This toothed shaft turns a picker's gripper and also carries its weight. From the middle of its teeth, two ball bearings, 12 x 24 x 6 mm, lie between 12 and 18 mm above and below, in a housing with a 21 mm bore between them. A rack of module 1 with 20-degree flanks passes with its pitch line 9 mm from the shaft's axis and pushes with up to 180 N. The gripper's hub begins at the lower bearing, 18 mm below the middle, and has a 12 mm bore 14 mm deep and an M5 set screw 8 mm below its top. Above the upper bearing, a loose collar with an M5 screw holds the shaft up. Stops of the arm pull it down with about 300 N. We make 300 a year.

The rack's pitch line fixes an 18 mm pitch circle, which at module 1 is 18 teeth. That is just above the 17 at which 20-degree teeth start to be undercut, so a standard hob cuts them sound. The face is 16 mm wide.

Shaft and teeth are one piece of 42CrMo4, turned and then hobbed. A separate wheel would need a key, and there is no room for one on a 12 mm shaft under a 15.5 mm root circle. The shoulders beside the teeth are 15 mm across, below the roots, so the hob runs out freely. They also set the bearings' inner rings 24 mm apart.

The bearing seats are a few microns over 12 mm for a press fit. The lower end is slightly under size, so the hub slides on. A flat 5 mm from the axis takes the set screw, which then can't slip round or off. An M5 thread in the top hangs the load on the upper bearing through the collar.

CAD program (CadQuery, mm):

```python
"""Wrist pinion."""

import math
import cadquery as cq

LEAD_IN = 0.5
PITCH = {3: 0.5, 4: 0.7, 5: 0.8, 6: 1, 8: 1.25, 10: 1.5, 12: 1.75}
WRIST_H = 36
LEG_H = 14
MODULE = 1
TEETH = 18
BACKLASH = 0.08
RACK_Z = -LEG_H - WRIST_H / 2
WRIST_BEARING = (12, 24, 6)
HUB_GAP = 1
HUB_BORE = 13
HUB_SET = 7
HUB_Z = -LEG_H - WRIST_H - HUB_GAP


def tapped(body, d, depth):
    """A blind thread, drilled three pitches deeper."""
    drill = round(d - PITCH[d] + 0.001, 1)
    return body.faces(">Z").workplane().cboreHole(drill, d, depth, depth + 3 * PITCH[d])


def gear(module, teeth, backlash, width):
    """An involute wheel of 20 degrees with a tooth on +x."""
    pitch, angle = module * teeth / 2, math.radians(20)
    base, root, tip = pitch * math.cos(angle), pitch - 1.25 * module, pitch + module
    flank = (base + tip) / 2
    involute = lambda a: math.tan(a) - a
    half = lambda r: (math.pi * module / 2 - backlash) / (2 * pitch) + involute(angle) - involute(math.acos(min(base / r, 1)))
    polar = lambda r, a: (r * math.cos(a), r * math.sin(a))
    step = 2 * math.pi / teeth
    wheel = cq.Workplane("XY").workplane(offset=-width / 2).moveTo(*polar(root, -half(base)))
    for k in range(teeth):
        mid = k * step
        wheel = (
            wheel.lineTo(*polar(base, mid - half(base)))
            .threePointArc(polar(flank, mid - half(flank)), polar(tip, mid - half(tip)))
            .threePointArc(polar(tip, mid), polar(tip, mid + half(tip)))
            .threePointArc(polar(flank, mid + half(flank)), polar(base, mid + half(base)))
            .lineTo(*polar(root, mid + half(base)))
            .threePointArc(polar(root, mid + step / 2), polar(root, mid + step - half(base)))
        )
    return wheel.close().extrude(width)


PINION_FACE, PINION_SHOULDER, PINION_THREAD = 16, 7.5, 9
PINION_FLAT, PINION_FLAT_Z = 5, [HUB_Z - HUB_SET - RACK_Z + side * 3.3 for side in (-1, 1)]
PINION_END = RACK_Z - HUB_Z + HUB_BORE - 1


def make_wrist_pinion():
    """Its origin is the middle of its teeth."""
    r, inner, top = WRIST_BEARING[0] / 2 + 0.003, WRIST_H / 2 - WRIST_BEARING[2], WRIST_H / 2 - 0.5
    shaft = (
        cq.Workplane("XZ")
        .polyline([
            (0, -PINION_END), (r - LEAD_IN, -PINION_END), (r - 0.015, LEAD_IN - PINION_END),
            (r - 0.015, -WRIST_H / 2), (r, -WRIST_H / 2), (r, -inner), (PINION_SHOULDER, -inner),
            (PINION_SHOULDER, inner), (r, inner), (r, top - LEAD_IN), (r - LEAD_IN, top), (0, top),
        ])
        .close()
        .revolve(360, (0, 0), (0, 1))
    )
    flat = cq.Workplane("XY", origin=(0, PINION_FLAT, PINION_FLAT_Z[0])).box(
        2 * r, r - PINION_FLAT, PINION_FLAT_Z[1] - PINION_FLAT_Z[0], centered=(True, False, False)
    )
    pinion = shaft.union(gear(MODULE, TEETH, BACKLASH, PINION_FACE)).cut(flat)
    return tapped(pinion, 5, PINION_THREAD)


result = make_wrist_pinion()
```
